Design the arm that swings one side wall of a folding mouth on a floating robot. Use the pivot axis and the top of the lower deck as zero, x along the arm.

The pivot is a fixed 2 mm pin. The deck is 2 thick and ends 2.8 from the pin's axis. A gear of 9 mm tip radius turns on the same pin, its underside at z = 3.9, and drives you through a 2 mm dowel at x = 5, y = 2.2. An upper deck lies at z = 7.4 and reaches 8 beyond the pivot. The wall is a 0.3 mm film whose dry face lies at y = 1.2. It has 2.2 mm holes at x = 10, 28 and 43, all at z = -7.2, and is 60 long. The water's surface is at about z = -15.7; stay out of it.

The arm swings 67° slowly. If weed jams the mouth, the gear can put 0.16 N m into it. Keep it light. Four a year.

The arm must start between deck and gear, then drop past the deck's edge to reach the film. That stepped shape suits sintered PA12: light, tough, and no tooling for four pieces.

A 6.8 mm hub fills the 3.9 between deck and gear and runs on the pin with a 2.2 bore. Beside it a 4.4 boss takes the dowel 2.8 deep. The boss prints uppermost and its hole is drilled to size. The blade begins at x = 3.6, which clears the deck by 0.8, and rises above the gear's underside only beyond x = 10, outside its teeth.

The blade is 2 thick, reaches 57 from the pivot, and lies flat on the film with three matching screw holes. Its lower edge at z = -10.8 stays about 5 above the water. It tapers to 6 high at the tip, where the moment fades. In a jam the tip force is 0.16/0.057 = 2.8 N. At the first screw hole that bends a net section of 12.2 × 2 to about 16 MPa, well within PA12.

The part in FreeCAD (millimetres):

```python
"""Right arm. x along the arm from its pivot, z up from the hull's underside, so that the lower deck's top lies at 65.2; the film lies on its -y face."""

import FreeCAD as App
import Part
from FreeCAD import Vector

THIN_SHEET = 2
PIN_HOLE = 2.1  # drilled
PRINTED_HOLE = PIN_HOLE - 0.05  # as printed; it is drilled out before its pin or rod goes in
RUNNING_HOLE = 2.2  # printed, for a pin that turns or slides
LEAD_IN = 0.3
M2_CLEAR = 2.2
HULL_H = 63.2
FILM = 0.3
CREASE_T, CREASE_R = 0.3, 0.6
PANEL_BACK = CREASE_R + CREASE_T + FILM  # from the pivot's axis to the film's dry face
ARM_L, ARM_T, ARM_BOTTOM, ARM_TIP_H, ARM_KNEE, ARM_ROOT = 57, 2, 54.4, 6, 38, 3.6
ARM_TOP, ARM_STEP = 70, 10
ARM_SCREWS, ARM_SCREW_Z = (10, 28, 43), 58  # these match the film's holes
PEG_X = 5
PEG_SEAT = 2.8
PEG_BOSS = 4.4
SPACER_H, M3_NUT_H = 5, 2.4
LOWER_DECK_TOP = HULL_H + THIN_SHEET
DECK_Z = LOWER_DECK_TOP + SPACER_H + M3_NUT_H
FEED_GEAR_T = 3
END_FLOAT = 0.5
FEED_GEAR_Z = DECK_Z - FEED_GEAR_T - END_FLOAT
PEG_Y = PANEL_BACK + ARM_T / 2


def entry_hole(diameter, depth, mouth, direction):
    """A hole with a lead-in at its mouth."""
    r = diameter / 2
    hole = Part.makeCylinder(r, depth, mouth, direction)
    return hole.fuse(Part.makeCone(r + LEAD_IN, r, LEAD_IN, mouth, direction))


foot, top = LOWER_DECK_TOP, FEED_GEAR_Z
side = [(ARM_ROOT, ARM_BOTTOM), (ARM_L, ARM_BOTTOM), (ARM_L, ARM_BOTTOM + ARM_TIP_H), (ARM_KNEE, ARM_TOP), (ARM_STEP + 2, ARM_TOP), (ARM_STEP, top - 0.3), (0, top - 0.3), (0, foot + 0.3), (ARM_ROOT, foot + 0.3)]
outline = Part.makePolygon([Vector(x, PANEL_BACK, z) for x, z in side + side[:1]])
arm = Part.Face(outline).extrude(Vector(0, ARM_T, 0))
knee = Vector(ARM_KNEE, PANEL_BACK + ARM_T / 2, ARM_TOP)
arm = arm.makeFillet(15, [e for e in arm.Edges if e.CenterOfMass.distanceToPoint(knee) < 0.01])
for x in ARM_SCREWS:
    arm = arm.cut(Part.makeCylinder(M2_CLEAR / 2, ARM_T + 2, Vector(x, PANEL_BACK - 1, ARM_SCREW_Z), Vector(0, 1, 0)))

hub = Part.makeCylinder(PANEL_BACK + ARM_T + 0.2, top - foot, Vector(0, 0, foot))
boss = Part.makeCylinder(PEG_BOSS / 2, top - foot - 0.3, Vector(PEG_X, PEG_Y, foot + 0.3))
arm = arm.fuse(hub).fuse(boss).removeSplitter()
arm = arm.cut(entry_hole(RUNNING_HOLE, top - foot + 1, Vector(0, 0, foot), Vector(0, 0, 1)))
arm = arm.cut(entry_hole(PRINTED_HOLE, PEG_SEAT, Vector(PEG_X, PEG_Y, top), Vector(0, 0, -1)))

result = arm
Part.show(result)
```
